- Drives a gripper's rod up and down in a Ø25 cylinder with air of 2 to 6 bar.
- Heights start at the lower stop, a Ø11 land. The cylinder's ceiling is at 10.5, and the stroke must end there after 3.65.
- Rod: Ø7.95, end face at 5 when down, edge chamfered 0.3 all round. It is well guided and keeps the piston central.
- Bolt: M4 × 8 from below, head Ø7 × 4, 1.4 N m. At most 2 of the head may stand below the stop.
- Rings to carry: O-ring 21 × 2 on the rim; O-ring 4 × 1 round the bolt; split magnet 24.5 × 15 × 1.5.
- Air enters at the rim below and through the ceiling at radius 10.5. Seal drag is about 30 N, and 2 bar must overcome it.
- Make 2,000 a year.

The bolt decides the material. At 1.4 N m it pulls with about 1,750 N, and the rod's chamfered end bears on only 10 mm² around the bolt's seal. That is 175 MPa, so I take 7075-T6 rather than a softer alloy. Rim, grooves and register are turned in one chucking, which keeps them concentric.

The diameter is 24.75 mm. The rod does the guiding, so only the seal should touch the bore. The seal groove is Ø21.4, which squeezes the 2 mm cord by 10% and keeps drag low. The magnet has its own groove, down to Ø15.

On top an 11 mm land stands 0.35 mm proud and meets the ceiling at full stroke. It leaves 396 mm² open to the air, so 2 bar pushes with 79 N against 30 N of drag. The bolt's head sinks 2.2 mm, leaving 1.8 mm below the underside.

The part in CadQuery (millimetres):

```python
"""Piston. Origin: the middle of the underside."""

import cadquery as cq

EDGE = 0.3
BORE_D = 25  # H7
BORE_TOP = 17.5
ROD_HOLE_D = 8  # H7
PISTON_STROKE = 3.65  # from the lower stop to the cylinder's ceiling
ROD_END_Z = 12
PISTON_Z = 7  # the lower stop; like BORE_TOP and ROD_END_Z, a height above the gripper's base
PISTON_PLAY = 0.25  # the rod guides the piston; cocked, it is 0.06 off centre and only its seal touches the bore
PISTON_D = BORE_D - PISTON_PLAY
PISTON_H = 6.5
PISTON_STOP_D = 11  # small, so that 2 bar lifts the piston off its stop
PISTON_STOP_TOP = BORE_TOP - PISTON_STROKE - PISTON_Z
ROD_SEAT_Z = ROD_END_Z - PISTON_Z
MAGNET_GROOVE_Z = 0.8
MAGNET_GROOVE_W = 1.7
PISTON_GROOVE_D = 21.4  # squeezes the seal by 10%, for little drag
PISTON_GROOVE_Z = 3.3
PISTON_GROOVE_W = 2.4
BOLT_HOLE_D = 4.3
BOLT_SEAT_D = 7.5
BOLT_SEAT_DEPTH = 2.2
BOLT_SEAL_SEAT_D = 6.4
BOLT_SEAL_SEAT_DEPTH = 0.8
MAGNET_BORE = 15

piston = (
    cq.Workplane("XY")
    .circle(PISTON_D / 2)
    .extrude(PISTON_H)
    .edges("%CIRCLE")
    .chamfer(EDGE)
    .union(cq.Workplane("XY").circle(PISTON_STOP_D / 2).extrude(PISTON_STOP_TOP))
)

# Grooves for the magnet and the seal
magnet_groove = (
    cq.Workplane("XY", origin=(0, 0, MAGNET_GROOVE_Z))
    .circle(PISTON_D)
    .circle(MAGNET_BORE / 2)
    .extrude(MAGNET_GROOVE_W)
)
seal_groove = (
    cq.Workplane("XY", origin=(0, 0, PISTON_GROOVE_Z))
    .circle(PISTON_D)
    .circle(PISTON_GROOVE_D / 2)
    .extrude(PISTON_GROOVE_W)
)
piston = piston.cut(magnet_groove).cut(seal_groove)

# Bolt seat, seal seat and the rod's register
bore = (
    cq.Workplane("XZ")
    .polyline([
        (0, 0), (BOLT_SEAT_D / 2 + EDGE, 0), (BOLT_SEAT_D / 2, EDGE), (BOLT_SEAT_D / 2, BOLT_SEAT_DEPTH),
        (BOLT_HOLE_D / 2, BOLT_SEAT_DEPTH), (BOLT_HOLE_D / 2, ROD_SEAT_Z - BOLT_SEAL_SEAT_DEPTH),
        (BOLT_SEAL_SEAT_D / 2, ROD_SEAT_Z - BOLT_SEAL_SEAT_DEPTH), (BOLT_SEAL_SEAT_D / 2, ROD_SEAT_Z),
        (ROD_HOLE_D / 2, ROD_SEAT_Z), (ROD_HOLE_D / 2, PISTON_STOP_TOP - EDGE),
        (ROD_HOLE_D / 2 + EDGE, PISTON_STOP_TOP), (0, PISTON_STOP_TOP),
    ])
    .close()
    .revolve(360, (0, 0, 0), (0, 1, 0))
)

result = piston.cut(bore)
```
